- Job: closes the underside of a field robot's body against rain, mud and leaves, and comes off to reach the battery.
- Datum: middle of the body, heights from the ground.
- Hangs on four M6 threads at (±340, ±157.5), whose faces look down at 321.5.
- Seals inside an upright body wall: inner faces at x ±478.5 and y ±278.5, corners cut at 45 degrees, 119 off each side, lower edge at 408. Foam tape, 2 thick, lines it from 409 to 419.
- At the rear the wall steps in to y -183.5 over the middle 420 mm; the step's flanks run out at 45 degrees, to 610 wide at the rear face. A separate upright wall, joined to this part, closes that step.
- A battery cradle, 504 wide, hangs above down to 328.
- Carries two M12 drain plugs at (±380, 0) and an M25 socket at (-99, -114).
- Crop up to 250 high brushes past below.
- 10 a year.

The part must be light, shed leaves and press evenly on a tape all round. Ten a year rule out a mould, so it is one blank of 1.5 mm 5052 aluminium, laser-cut and folded at 2 mm radius.

A flat floor with nine flanks at about 51 degrees does both jobs. Leaves slide along the slope, and the rim, 94 mm above the underside, wedges into the tape as the four screws draw the tray up. The rim stops 1.5 mm from the wall, which squeezes the 2 mm tape by a quarter. It laps 6 mm inside the wall, so water running down the wall drips off outside.

The flanks are cut with a small gap at each corner, then welded shut and dressed. Cut edges are broken by 0.25 mm, since hands hold this part at every battery service. The floor is open toward the rear step, where the upright wall is welded on. Powder coat follows the welding.

CAD program (CadQuery, mm):

```python
"""Tray, the way up it hangs. Z = 0 is its underside, 320 above the ground."""

import math
import cadquery as cq

BODY_W, BODY_L, BODY_CORNER = 960, 560, 120
RECESS_W, RECESS_DEPTH = 610, 95
SKIN, SKIN_R, SEAM, LAP_GAP = 1.5, 2, 0.5, 1.4
EDGE_BREAK, RELIEF_L = 0.25, 6  # large sheets have their cut edges brushed in the flat; the small corner reliefs are drawn square
DISH_H, DISH_INSET, EAVE = 94, 74, 4
DRAINS = [(-380, 0), (380, 0)]
TOOL_SOCKET_AT = (-99, -114)
TUBE = 25
POST_X = 340
TOOL_PLATE_T = 12
RIVNUT_HEAD = 1.5
END_Y = BODY_L / 2 - RECESS_DEPTH - SKIN - TOOL_PLATE_T - RIVNUT_HEAD - TUBE / 2  # the frame's rear tubes stand ahead of the recess's wall, with a tool plate between
CLEAR = {6: 6.6}
PANEL_HOLE = {12: 12.3, 25: 25.3}


def grid(width, length):
    """The four corners of a hole pattern."""
    return [(a * width / 2, b * length / 2) for a in (-1, 1) for b in (-1, 1)]


def break_edges(part, from_x, t=SKIN):
    """Chamfers a sheet's outline and cut-outs on both faces, to the right of from_x. Its round holes lie under heads or nuts."""
    cut_faces = part.faces().filter(lambda f: 2 * f.Area() < t * sum(e.Length() for e in f.Edges()))
    rims = cut_faces.edges().filter(lambda e: e.geomType() == "LINE" and e.Length() > RELIEF_L)
    return rims.filter(lambda e: e.Center().x > from_x).chamfer(EDGE_BREAK)


def set_back(angle, radius):
    """From a bend's sharp corner to where its radius starts."""
    return radius * math.tan(math.radians(angle / 2))


def sides(points):
    return list(zip(points, points[1:] + points[:1]))


def inset(points, by):
    """A clockwise outline with each side moved inward by its own amount."""
    lines = []
    for (a, b), amount in zip(sides([cq.Vector(*p) for p in points]), by):
        way = (b - a).normalized()
        lines.append((a + cq.Vector(way.y, -way.x) * amount, way))
    return [p + u * ((q - p).cross(v).z / u.cross(v).z) for (p, u), (q, v) in zip(lines[-1:] + lines[:-1], lines)]


FEET = grid(2 * POST_X, 2 * END_Y)  # the frame's uprights, to which the tray is screwed
DISH_RISE = DISH_H - SKIN
DISH_SLOPE = math.degrees(math.atan2(DISH_RISE, DISH_INSET))


def plan(out=0, recess=0):
    """The body's outline, clockwise from the recess's left lip. out moves the eight sides outward, recess the three faces of the recess."""
    w, l, c = BODY_W / 2 + out, BODY_L / 2 + out, BODY_CORNER + out * (2 - math.sqrt(2))
    floor, flank = RECESS_DEPTH - BODY_L / 2 - recess, (RECESS_W - BODY_L) / 2 - recess * math.sqrt(2)
    right = [(w - c, l), (w, l - c), (w, c - l), (w - c, -l), (flank + l, -l)]
    return [(-x, y) for x, y in right[::-1]] + right + [(flank - floor, floor), (floor - flank, floor)]


def flank(a, b, rim_a, rim_b, slant):
    """A sloping flank on the edge a to b of the flat, with its bend."""
    way, length, axis_z = (b - a).normalized(), (b - a).Length, SKIN_R + SKIN
    edge = cq.Plane(origin=a, xDir=way, normal=(0, 0, 1))
    bend = (
        cq.Workplane(cq.Plane(origin=a, xDir=way, normal=edge.yDir * -1))
        .rect(length, SKIN, centered=False)
        .revolve(DISH_SLOPE, (0, axis_z), (1, axis_z))
    )
    slope = cq.Plane(
        edge.location
        * cq.Location((0, 0, axis_z))
        * cq.Location((0, 0, 0), (1, 0, 0), DISH_SLOPE)
        * cq.Location((0, 0, -axis_z))
    )
    left, right = (rim_a - a).dot(way) + SEAM, (rim_b - a).dot(way) - SEAM
    sheet = (
        cq.Workplane(slope)
        .polyline([(0, 0), (length, 0), (right, slant), (left, slant)])
        .close()
        .extrude(SKIN)
    )
    return bend, sheet


def make_tray():
    """A flat with nine sloping flanks."""
    # The corner seams are TIG-welded shut and dressed, but drawn with their welding gap
    foot, rim = [plan(-EAVE - less, -(LAP_GAP + SKIN)) for less in (DISH_INSET, 0)]
    back = set_back(DISH_SLOPE, SKIN_R)
    flat, slant = inset(foot, [back] * 9 + [0] * 3), math.hypot(DISH_RISE, DISH_INSET) - back
    tray = (
        cq.Workplane("XY")
        .polyline([(p.x, p.y) for p in flat])
        .close()
        .pushPoints(FEET)
        .circle(CLEAR[6] / 2)
        .pushPoints(DRAINS)
        .circle(PANEL_HOLE[12] / 2)
        .extrude(SKIN)
    )
    for k in range(9):
        gap = (flat[k + 1] - flat[k]).normalized() * SEAM
        bend, sheet = flank(flat[k] + gap, flat[k + 1] - gap, cq.Vector(*rim[k]), cq.Vector(*rim[k + 1]), slant)
        tray = tray.union(bend).union(sheet)

    # The right half is brushed and mirrored; only the tool socket is one-sided
    right_side = cq.Workplane("XY").box(BODY_W, 2 * BODY_L, 4 * DISH_H, centered=(False, True, True))
    half = break_edges(tray, foot[0][0]).intersect(right_side)
    socket = cq.Workplane("XY").center(*TOOL_SOCKET_AT).circle(PANEL_HOLE[25] / 2).extrude(SKIN)
    return half.union(half.mirror("YZ")).cut(socket)


result = make_tray()
```
